- Covers the front of a drone's rotor motor and leads cooling air over it.
- Datum: the motor's mounting face; z forward along the rotor axis.
- Motor: 62 mm across, up to z = 51. The turning spinner, 54 mm across, begins at z = 66. The propeller's blades, 340 mm across, reach out through it.
- Rear housing: 88 mm outside, ending at z = -3. Three lugs reach forward from it at 0, 120 and 240 degrees. They have M3 threads at z = 6, on flats 40.4 mm from the axis, in notches 8.6 mm wide.
- Pylon: it carries the housing and reaches forward beside the cowl at 180 degrees, to z = 53. Its face there is 44.5 mm from the axis.
- Air must enter round the spinner, and part of it must leave between cowl and housing.
- It comes off for work on the motor.
- Load: air flow at cruise, 120 km/h or more, and vibration.
- Rain and sun. 200 a year.

Air decides both ends of this ring. The rear edge stops at z = 0, which leaves a 3 mm open seam to the housing. The front edge is at z = 64, 2 mm short of the spinner, where the outside narrows from 88 to 72 mm. With a 1.3 mm wall that leaves an inlet nearly 8 mm wide all round the spinner.

I print it in PA12 along its axis, so that every layer is a ring, and paint it.

The thin wall would not hold a countersunk M3 head, which is 1.9 mm deep. Three inner pads, 8 mm wide, thicken it to more than 3 mm and rest on the lugs' flats. They fit the 8.6 mm notches, so they also set the cowl's angle. Three screws free it from the housing, and once spinner and propeller are off, it slides forward over the motor.

CAD program (build123d, mm):

```python
"""Nacelle cowl. The motor's mounting face, z = 0 in the brief, lies at z = 198 here. Names that end in _Y are heights along z."""

from build123d import *

LINE = 1.2
FOIL_LINE_DEPTH = 0.3
CONE = [(50, 3), (87, 18), (130, 32.5), (165, 41), (195, 44)]  # z, radius
COWL = [CONE[-1], (215, 43.8), (240, 41.4), (262, 36)]
SEAM_Y, NACELLE_R = CONE[-1]
NACELLE_WALL = 1.3
COWL_PAD_R = 40.4
COWL_SLOT = 3
COWL_LINE_Y = (208, 252)
COWL_SCREW_Y, COWL_HEAD_R = SEAM_Y + 9, 43.7
MOUNT_ANGLES = (60, 180, 300)
SUNK = {3: (6.72, 1.86, 2), 4: (8.96, 2.48, 2.5)}  # ISO 10642
CLEAR = {2.5: 2.9, 3: 3.4, 4: 4.5}


def block(x, y, z):
    """A box between the given limits."""
    x, y, z = sorted(x), sorted(y), sorted(z)
    return Solid.make_box(x[1] - x[0], y[1] - y[0], z[1] - z[0], Plane(origin=(x[0], y[0], z[0])))


def outline(points, grow=0.0):
    wire = Wire.make_polygon(points)
    return Face(wire.offset_2d(grow, kind=Kind.INTERSECTION) if grow else wire)


def countersink(place, d=3, depth=8):
    """The room for a countersunk screw whose head lies at place."""
    head, high, _ = SUNK[d]
    rim = [(0, 0, 4), (head / 2 + 0.1, 0, 4), (head / 2 + 0.1, 0, 0.1), (CLEAR[d] / 2, 0, (CLEAR[d] - head) / 2), (CLEAR[d] / 2, 0, -depth), (0, 0, -depth)]
    return place * Solid.revolve(outline(rim), 360, Axis.Z)


def spindle(rows, inset=0.0):
    """A body of revolution about z through rows (height, radius)."""
    curve = [(r - inset, 0, z) for z, r in rows]
    ends = [curve[-1], (0, 0, rows[-1][0]), (0, 0, rows[0][0]), curve[0]]
    return Solid.revolve(Face(Wire([Edge.make_spline(curve), *(Edge.make_line(a, b) for a, b in zip(ends, ends[1:]))])), 360, Axis.Z)


COWL_SEATS = [Rot(0, 0, a) * Plane(origin=(COWL_PAD_R, 0, COWL_SCREW_Y), x_dir=(0, 0, 1), z_dir=(1, 0, 0)).location for a in (0, 120, 240)]
COWL_HEADS = [seat * Pos(0, 0, COWL_HEAD_R - COWL_PAD_R) for seat in COWL_SEATS]

with BuildPart() as room:
    add(spindle(COWL, NACELLE_WALL))
    add([seat * block((-5.5, 6), (-4, 4), (0, 6)) for seat in COWL_SEATS], mode=Mode.SUBTRACT)
with BuildPart() as cowl:
    add(spindle(COWL))
    add([Rot(0, 0, angle) * block((0, 60), (-LINE / 2, LINE / 2), COWL_LINE_Y) - spindle(COWL, FOIL_LINE_DEPTH) for angle in MOUNT_ANGLES], mode=Mode.SUBTRACT)
    add(room.part, mode=Mode.SUBTRACT)
    split(bisect_by=Plane.XY.offset(SEAM_Y + COWL_SLOT))
    add([countersink(head, depth=5) for head in COWL_HEADS], mode=Mode.SUBTRACT)

result = cowl.part
```
